- In a robot's spring balancer, this piece passes the push of four nested springs to a rod that is drawn out through them.
- Datum: the plane where the outermost spring ends, with the arm leaning 7° back; plus is toward the springs.
- Springs, outside / inside diameter and end plane: 232 / 188 at 0; 180 / 146 at +8; 138 / 112 at +16; 104 / 84 at +24 mm. They must stay centred.
- Rod: steel tube 60 / 32 mm, whose end lies at +11 mm.
- Fixed guide rod, 30 mm, on the same axis; it runs into the tube. A plain bush of 34 mm outside and 20 mm length slides on it.
- Cylinder round it: bore 238 mm, floor at −24 mm. With the arm nearly upright, the piece stands up to 1.7 mm nearer the floor.
- Load: 7 kN upright, rising to 26 kN after 190 mm of travel, at every stroke.
- Yearly need: 1,500.

A stepped disc, loaded by springs on one side and held by a rod in the middle, is quickly cast. I use ductile iron in sand, and machine only the back and the bores.

The spring side rises in four steps of 8 mm. Each step is 2.5 mm smaller in radius than its spring's inside, so it centres the spring without gripping it. These steps stay as cast, with a little draft.

The disc is 232 mm across, 3 mm clear of the cylinder all round, so the cylinder's wall never guides it. It is 20 mm thick under the outer spring and 52 mm in the middle.

The rod sits 21 mm deep in a 60 mm pilot. The bush's 34 mm seat is bored in the same holding, so that both run in line. Eight M6 screws from the back hold the rod: 26 kN / 8 = 3.3 kN each. Their heads are sunk 9 mm, clear of the floor.

The part in CadQuery (millimetres):

```python
"""Piston. z points to the springs, and the datum, where the outermost spring ends, lies at z = -126."""

import cadquery as cq

STOCK = 3
LEAD_IN = 1
SEAT_STEP = 8
PISTON_D, PISTON_BACK, PISTON_T = 232, -146, 20
ROD_D, ROD_BACK = 60, -115
ROD_SCREWS_D, ROD_SCREWS_COUNT, ROD_SCREWS_GRIP = 48, 8, 22
SCREW_HOLE, SCREW_COUNTERBORE = 6.6, 11
GUIDE_BUSH_D = 34
SPRINGS = {"Core spring": (10, 104), "Inner spring": (13, 138), "Middle spring": (17, 180), "Outer spring": (22, 232)}  # wire, d
SEATS_HIGH = len(SPRINGS) * SEAT_STEP


def spring_seats(z):
    """A drafted step centres each spring, from their foot at z."""
    radii = sorted((d / 2 - wire for wire, d in SPRINGS.values()), reverse=True)
    steps = [(r - play, z + SEAT_STEP * (k + rise)) for k, r in enumerate(radii) for play, rise in ((2.5, 0), (3, 1))]
    return [*steps, (0, z + SEATS_HIGH)]


seat = PISTON_BACK + PISTON_T
top = seat + SEATS_HIGH

# The rim's draft is 1 mm over the height of the casting, which has stock on its back
back_r = PISTON_D / 2 - STOCK / (PISTON_T + STOCK)
piston = (
    cq.Workplane("XZ")
    .polyline([(0, PISTON_BACK), (back_r, PISTON_BACK), (PISTON_D / 2 - 1, seat), *spring_seats(seat)])
    .close()
    .revolve(360, (0, 0, 0), (0, 1, 0))
)
piston = piston.edges("%CIRCLE").edges(cq.selectors.RadiusNthSelector(-2)).fillet(1)
piston = piston.edges("%CIRCLE").filter(lambda e: e.radius() < 100).fillet(2)

# Rod's pilot and bush's seat, each with a lead-in
bore = (
    cq.Workplane("XZ")
    .polyline([
        (0, PISTON_BACK),
        (GUIDE_BUSH_D / 2, PISTON_BACK),
        (GUIDE_BUSH_D / 2, ROD_BACK - LEAD_IN),
        (GUIDE_BUSH_D / 2 + LEAD_IN, ROD_BACK),
        (ROD_D / 2, ROD_BACK),
        (ROD_D / 2, top - LEAD_IN),
        (ROD_D / 2 + LEAD_IN, top),
        (0, top),
    ])
    .close()
    .revolve(360, (0, 0, 0), (0, 1, 0))
)
piston = piston.cut(bore)

# Rod's screws
result = (
    piston.faces("<Z")
    .workplane(origin=(0, 0, PISTON_BACK))
    .polarArray(ROD_SCREWS_D / 2, 0, 360, ROD_SCREWS_COUNT)
    .cboreHole(SCREW_HOLE, SCREW_COUNTERBORE, ROD_BACK - ROD_SCREWS_GRIP - PISTON_BACK)
)
```
